A plug's cord gland is built of nested rings, and the fitter removes those too small for the cord. This is the innermost, for the thinnest cords.

- Cords: round, 9.5 to 14.5 mm.
- Ring around it: 20 mm bore, 16 mm long. At mid-length it has a ridge 1.25 mm high, 2 mm wide at the top and 6 mm at the foot, which must hold this piece.
- Tightening the end cap shortens the set by 4 mm and squeezes it inward.
- It must push out by hand, without tools.
- Water at IP67, -30 to +60 °C.
- 30,000 a year.

The bore is 14.5 mm, so the thickest cord in the range has to be pushed only past a ridge at mid-length. That leaves a wall of 2.75 mm inside the 20 mm ring.

The outer groove matches the neighbour's ridge and snaps over it. A ridge of the same shape stands in the bore directly opposite, so the wall keeps its thickness all along and the squeeze reaches the cord. The ridge narrows the bore to 12 mm before tightening. I estimate 8.6 mm after it, under the 9.5 mm cord; a water test must confirm this.

It is chloroprene, soft enough to snap in and push out by hand, and compression moulded. The mould parts at the inner ridge's edge, and the outer groove strips off the steel.

The part in build123d (millimetres):

```python
"""Small gland sleeve."""

from build123d import *

GLAND_L = 16
GLAND_BORES = (32, 26, 20, 14.5)  # gland and nested sleeves: each seals cords down to the next bore, the last to 9.5
RIDGE_H, RIDGE_TOP, RIDGE_FOOT = 1.25, 2, 6  # a ridge in each bore seals on the cord, or holds the next sleeve


def gland_bore(d):
    r, end = d / 2, GLAND_L / 2
    with BuildPart() as bore:
        with BuildSketch(Plane.XZ):
            Polygon((0, -end), (r, -end), (r, -RIDGE_FOOT / 2), (r - RIDGE_H, -RIDGE_TOP / 2), (r - RIDGE_H, RIDGE_TOP / 2),
                    (r, RIDGE_FOOT / 2), (r, end), (0, end), align=None)
        revolve(axis=Axis.Z)
    return bore.part


n = 3

with BuildPart() as sleeve:
    add(gland_bore(GLAND_BORES[n - 1]))
    add(gland_bore(GLAND_BORES[n]), mode=Mode.SUBTRACT)

result = sleeve.part
```
